A saw's spindle has a hub on each end, and the same part must hold either hub. The 90 mm shaft stops 2 mm short of the hub's seat. A clamping pull of at least 100 kN is wanted.

At the front the seat lies in a recess 120 mm across and 10 deep. A 7 mm thick blade with a 120 mm bore rests against the hub's face around it, and this part must centre the blade and carry its 2.5 kN while it is bolted on. At the rear the recess is 122 across, and a cover stands 30 mm from the seat. The spindle turns at 301 rpm, in slurry at the front and oil at the rear. 200 a year.

One disc does both jobs: it clamps the hub and, at the front, serves as the blade's pilot. It is turned from C45 bar to 119.9 mm, so the blade slides on with 0.1 mm to spare. At 20 mm thick it stands 10 mm out of the recess. Its edge has a 1 mm lead-in, which leaves 9 mm of full diameter for a 7 mm blade.

Three M12 screws on a 54 mm circle, at 40 kN each, give 120 kN. They pull 18 mm inside the hub's bore edge. Across a diameter that is 120,000 x 18 / 3.14 = 690,000 N mm, on a section of about 6,700 mm³ beside a screw hole: some 100 N/mm².

The heads sit in counterbores 12 mm deep. On 2 mm lock washers they rise 2 mm above the disc, well short of the rear cover. Zinc plating slows rust at the wet end.

The part in CadQuery (millimetres):

```python
"""End plate. One at each end of the shaft; the front one is the blade's pilot."""

import cadquery as cq

CLEARANCE = {5: 5.5, 6: 6.6, 8: 9, 10: 11, 12: 13.5, 16: 17.5, 20: 22, 24: 26}  # ISO 273 medium
COUNTERBORE = {8: 15, 10: 18, 12: 20, 16: 26, 20: 33}  # for ISO 4762 heads
BLADE_PILOT = 120
END_PLATE_T = 20
END_PLATE_SCREWS = 54

disc = (
    cq.Workplane("XY")
    .circle((BLADE_PILOT - 0.1) / 2)
    .extrude(END_PLATE_T)
    .edges("%CIRCLE")
    .chamfer(1)
    .faces(">Z")
    .workplane(origin=(0, 0, END_PLATE_T))
    .polarArray(END_PLATE_SCREWS / 2, 60, 360, 3)
    .cboreHole(CLEARANCE[12], COUNTERBORE[12], 12)
)

result = disc
```
